Needed: the seal under a large plastic cap on a robot's shoulder, 200 a year. The cap is a painted shell with walls of 2.5 mm. It sits on a milled flat face of the casting, round an opening of 146 mm.

The cap's rim is a circle of 170 mm with a rounded nose on one side, which reaches 101 mm from the centre. Six M4 screws on a 159 mm circle hold it. Each passes through a steel sleeve, 5.5 mm outside, that stands on the casting and fixes the gap under the rim at 1.4 mm.

Wash water runs down over the joint every night. The cap comes off for wiring work.

The gap is fixed by the sleeves, and between screws 80 mm apart only a thin plastic rim does the pressing. Solid rubber would bend the rim up instead of sealing. Closed-cell foam gives way easily, and water can't soak through it. At 2 mm free thickness it is squeezed by 30% in the 1.4 mm gap, which also covers a slightly warped cap.

The outline follows the cap's rim, nose included, so that no open slit is left under the nose for syrup to sit in. The window is a plain 146 mm circle, which leaves a land of 12 mm. The six holes are 5.5 mm, to fit round the sleeves; at least 2.7 mm of foam remains on the outer side of each.

It is laser cut from sheet.

CAD program (FreeCAD, mm):

```python
"""Shoulder gasket."""

import math
import FreeCAD as App
import Part
from FreeCAD import Vector

FOAM_T = 2
LIMITER = {3: (4.2, 3.2), 4: (5.5, 4.3)}  # steel sleeves in the plastic covers, which take the screws' force
CAP_WINDOW = 146
CAP_PCD = 159
CAP_D, CAP_NOSE = 170, (54, 65, 127, 49)  # cap and gasket share this outline with its nose; the cap's edge ends in a land about 1 high


def polar(r, angle):
    return r * math.cos(math.radians(angle)), r * math.sin(math.radians(angle))


def ring(pcd, n, start=0):
    return [polar(pcd / 2, start + 360 * k / n) for k in range(n)]


CAP_SPOTS = ring(CAP_PCD, 6)


def cap_outline():
    half, root, tip, r = CAP_NOSE
    rim = CAP_D / 2
    rise = tip - root
    flank = math.hypot(half, rise)

    def on_flank(s, side):
        """Point on a flank of the nose, at a distance s from its sharp tip."""
        return Vector(side * s * half / flank, -tip + s * rise / flank, 0)

    # where the flanks meet the rim, and where they run into the rounded tip
    along = tip * rise / flank
    meet = along - math.sqrt(along**2 - tip**2 + rim**2)
    tangent = r * rise / half
    bottom = Vector(0, -tip + r * flank / half - r, 0)

    edges = [
        Part.Arc(on_flank(meet, 1), Vector(0, rim, 0), on_flank(meet, -1)).toShape(),
        Part.LineSegment(on_flank(meet, -1), on_flank(tangent, -1)).toShape(),
        Part.Arc(on_flank(tangent, -1), bottom, on_flank(tangent, 1)).toShape(),
        Part.LineSegment(on_flank(tangent, 1), on_flank(meet, 1)).toShape(),
    ]
    return Part.Face(Part.Wire(edges))


sketch = cap_outline()
window = Part.makeCylinder(CAP_WINDOW / 2, FOAM_T + 2, Vector(0, 0, -1))
spots = CAP_SPOTS
m = 4

holes = [Part.makeCylinder(LIMITER[m][0] / 2, FOAM_T + 2, Vector(x, y, -1)) for x, y in spots]

result = sketch.extrude(Vector(0, 0, FOAM_T)).cut([window, *holes])
Part.show(result)
```
